This plate is the backbone of a robot's head: everything that lifts the tool hangs on it. 300 a year. Datum: middle of its lower edge, rear face; y to the right as seen from the front, z up.

- Rear: a carriage's posts meet it at y = ±15 to ±38, z = 4 to 12 and 64 to 73. Position must repeat.
- Front: a 12 mm guide rail at y = −20, z = 0 to 171, M3 every 25 mm from z = 15.
- Motor from the rear at y = 9, z = 151: pilot 38.1, bolts on a 47.14 mm square.
- Belt idler in front at y = 9, z = 11.5, on an M5 screw that shifts 4 mm along z.
- Leads cross the top between y = −37 and −21 on a shelf seated at z = 171.5.
- A sheet cover, 77 mm wide inside, wraps both edges; its roof is at z = 181.5.
- The slide's stops, in front: above, a block on two M4 screws at y = 0 and 11.5, z = 176.3; below, an 8 mm bumper at y = 25.8, z = 14, on an M4 screw from the rear with its head sunk.
- Also on the rear: a drag chain's bracket, on M3 at y = −30, z = 115 and 125, and the fork that tightens the belt, on M3 at y = 3.8 and 14.2, z = 32.

The belt pulls up to 126 N. Slide and tool weigh 45 N, 65 mm ahead of the datum.

Motor, idler and rail must stay in line, so one flat plate carries all three. I mill it from 6061, 76.6 mm wide and 181 mm high, just under the roof. A width of 77 mm would leave the cover no play, and the paint inside it takes another 0.15 mm or so: it would jam. With 0.2 mm off each edge, about 0.25 mm of play is left in all. The overhang is mild: 45 N x 65 mm over posts 60 mm apart is 49 N.

Threads set the thickness. At 10 mm the rail's M3 screws have ample grip, and the edges can take M3 threads for the cover.

Three M4 screws go into the posts, with their heads sunk and none under the rail. Two dowel holes of 3.05 mm bring the plate back to its place. The idler has a slot 9.5 x 5.5 mm. A shallow seat, 11 mm wide and 1 mm deep, lets a washer slide over that slot and carry the idler. The upper left corner is cut away at z = 171.5 for the leads, with a 3 mm radius inside.

CAD program (build123d, mm):

```python
"""Back plate, in the robot's coordinates, x to the front: the brief's datum lies at x = 192, y = 0, z = 348."""

from build123d import *

def grid(first, second):
    return [(a, b) for a in first for b in second]


def pair(middle, half):
    return (middle - half, middle + half)


def row(start, pitch, count):
    return [start + pitch * k for k in range(count)]


SIDES = (-1, 1)  # left, right
PITCH = {3: 0.5, 4: 0.7, 5: 0.8, 6: 1, 8: 1.25}
CLEAR = {3: 3.4, 4: 4.5, 5: 5.5, 6: 6.6, 8: 9}
COUNTERBORE = {3: 6.5, 4: 7.5, 5: 9}
BIG_BOLTS = 47.14 / 2
BIG_PILOT = 38.1
IDLER_SLOT = 9.5
IDLER_WASHER_T = 1
IDLER_SEAT_W = 11
FORK_SCREWS = grid([-20.5], pair(0, 5.2))
Z_BUMPER_D = 8
HEAD_HALF = 38.3  # 0.2 less than the cover's inside, for paint and play
POSTS_Z = (356, 416)
POST_SCREWS, POST_DOWELS = grid(pair(0, 33), POSTS_Z[:1]) + grid([21], POSTS_Z[1:]), grid(pair(0, 20), POSTS_Z[:1])  # no screw lies under the Z rail
DOWEL_SLIP = 3.05
BACK_X, BACK_FRONT, BACK_TOP = 192, 202, 529
COVER_Z = 348
COVER_SCREWS = grid([197], (364, 415, 448, 500))
NOTCH_Y, NOTCH_Z, NOTCH_R = -18, 519.5, 3  # cable way through the back plate, above the slide's reach
LEAD_SHELF_SCREWS = grid([197], pair(-29, 3.8))
Z_RANGE = (-95, 5)  # the slide's travel, down and up; its lower end places the bumper
Z_RAIL_Y = -20
Z_RAIL_SCREWS = row(363, 25, 7)
Z_BELT_Y = 9
Z_MOTOR_Z = 499
Z_IDLER_Z = 359.5
Z_MOTOR_SCREWS = grid(pair(Z_BELT_Y, BIG_BOLTS), pair(Z_MOTOR_Z, BIG_BOLTS))
LUG_Z = 474
LUG_HALF = 13
Z_BUMPER = (25.8, LUG_Z + Z_RANGE[0] - LUG_HALF - Z_BUMPER_D / 2)
TOP_BLOCK_SCREWS = grid((0, 11.5), [524.3])
X_BRACKET_SCREWS = grid([-30], (463, 473))
WAYS = {"+x": (1, 0, 0), "-x": (-1, 0, 0), "+y": (0, 1, 0), "-y": (0, -1, 0), "+z": (0, 0, 1), "-z": (0, 0, -1)}
DOWN = (Align.CENTER, Align.CENTER, Align.MAX)
CUT = Mode.SUBTRACT


def at(point, z, x=None):
    """A place at a point, with its own z and x along the ways named."""
    return Plane(point, x_dir=WAYS.get(x, x), z_dir=WAYS.get(z, z)).location


def on(way, level, spots):
    """Places on a face that looks along way; a spot gives the two other coordinates, in the order x, y, z."""
    k = "xyz".index(way[1])
    return [at((*spot[:k], level, *spot[k:]), way) for spot in spots]


def outward(side):
    return "+y" if side > 0 else "-y"


def patch(us, vs, radius=0, mode=Mode.ADD):
    with Locations((sum(us) / 2, sum(vs) / 2)):
        if radius:
            RectangleRounded(abs(us[1] - us[0]), abs(vs[1] - vs[0]), radius, mode=mode)
        else:
            Rectangle(abs(us[1] - us[0]), abs(vs[1] - vs[0]), mode=mode)


def discs(spots, d, mode=CUT):
    with Locations(*spots):
        Circle(d / 2, mode=mode)


def holes(places, d, depth):
    with Locations(*places):
        Cylinder(d / 2, depth, align=DOWN, mode=CUT)


def tapped(places, m, depth):
    """Blind threads; the tap drill goes two pitches deeper."""
    holes(places, m, depth)
    holes(places, m - PITCH[m], depth + 2 * PITCH[m])


def counterbored(places, m, depth, sink):
    holes(places, CLEAR[m], depth)
    holes(places, COUNTERBORE[m], sink)


thick = BACK_FRONT - BACK_X
with BuildPart() as plate:
    with BuildSketch(Plane.YZ.offset(BACK_X)):
        patch(pair(0, HEAD_HALF), (COVER_Z, BACK_TOP))
        patch((-HEAD_HALF - 10, NOTCH_Y), (NOTCH_Z, BACK_TOP + 10), NOTCH_R, CUT)
        discs([(Z_BELT_Y, Z_MOTOR_Z)], BIG_PILOT + 0.1)
        discs(Z_MOTOR_SCREWS + TOP_BLOCK_SCREWS, 4)
        discs(grid([Z_RAIL_Y], Z_RAIL_SCREWS) + X_BRACKET_SCREWS + [(Z_BELT_Y + v, Z_IDLER_Z - u) for u, v in FORK_SCREWS], 3)
        discs(POST_DOWELS, DOWEL_SLIP)
        with Locations((Z_BELT_Y, Z_IDLER_Z)):
            SlotOverall(IDLER_SLOT, CLEAR[5], rotation=90, mode=CUT)
    extrude(amount=thick)
    with BuildSketch(Plane.YZ.offset(BACK_FRONT)), Locations((Z_BELT_Y, Z_IDLER_Z)):  # the idler's washer slides here
        SlotCenterToCenter(IDLER_SLOT - CLEAR[5], IDLER_SEAT_W, rotation=90)
    extrude(amount=-IDLER_WASHER_T, mode=CUT)
    counterbored(on("+x", BACK_FRONT, POST_SCREWS), 4, thick, 4.5)
    counterbored(on("-x", BACK_X, [Z_BUMPER]), 4, thick, 4.5)
    tapped(on("+z", NOTCH_Z, LEAD_SHELF_SCREWS), 3, 8)
    for side in SIDES:
        tapped(on(outward(side), side * HEAD_HALF, COVER_SCREWS), 3, 6)

result = plate.part
```
